Before a syringe needle pierces a vial, a sprung foot lands on the cap, steadies the needle, and later pushes the vial off it. Please design the plate that ties this foot together.

Take the needle's axis as datum, with x toward the rear:
- a stainless centring cone hangs below the plate on the needle's axis; its spigot is 5.03 mm across and 6 mm long, and its head 15 mm across
- two sliding rods, 3 mm with M3 ends 6 mm long, stand at x 17, y ±5
- a 4.2 mm spring round each rod presses on the plate's top; together they give up to 10 N
- the whole foot dives past a fixed plate whose edge is at x 28

It must stay light, since it rides on the carriage, and it meets solvent vapour. 1,000 instruments a year have one each.

The rods and the spigot both ask for 6 mm of depth, so the plate is 6 mm thick. Milled aluminium 6061 keeps it light, and anodising protects it from vapour.

In plan it is a wedge. At the rods it is 17 mm wide, which leaves 2 mm outside each M3 thread and carries the springs. Toward the needle it narrows to 8 mm, and the reamed 5 mm hole for the cone keeps at least 2.5 mm of wall. The cone's spigot is a press fit there, with no screw near the needle.

The rear edge is at x 21, so the foot passes the fixed plate with 7 mm to spare. The cap pushes back with the springs' 10 N, 17 mm ahead of the rods: 170 N mm. Shared by two M3 threads with 2.39 mm roots, this is about 63 MPa, so the rods set the limit and not the plate.

The model, in CadQuery:

```python
"""Needle guide."""

import cadquery as cq

LEAD_IN = 0.4

NEEDLE_R = 108
GUIDE_X, GUIDE_Y, GUIDE_H, GUIDE_D = -91, 5, (35, 41), 3
GUIDES = [(GUIDE_X, y) for y in (-GUIDE_Y, GUIDE_Y)]

GUIDE_T = GUIDE_H[1] - GUIDE_H[0]
GUIDE_OUTLINE = ((-5, -4), (13, -8.5), (21, -8.5), (21, 8.5), (13, 8.5), (-5, 4))

result = (
    cq.Workplane("XY")
    .polyline(GUIDE_OUTLINE)
    .close()
    .extrude(GUIDE_T)
    .faces(">Z")
    .workplane(origin=(0, 0, GUIDE_T))
    .cskHole(5, 5 + 2 * LEAD_IN, 90)
    .pushPoints([(x + NEEDLE_R, y) for x, y in GUIDES])
    .hole(GUIDE_D)
)
```
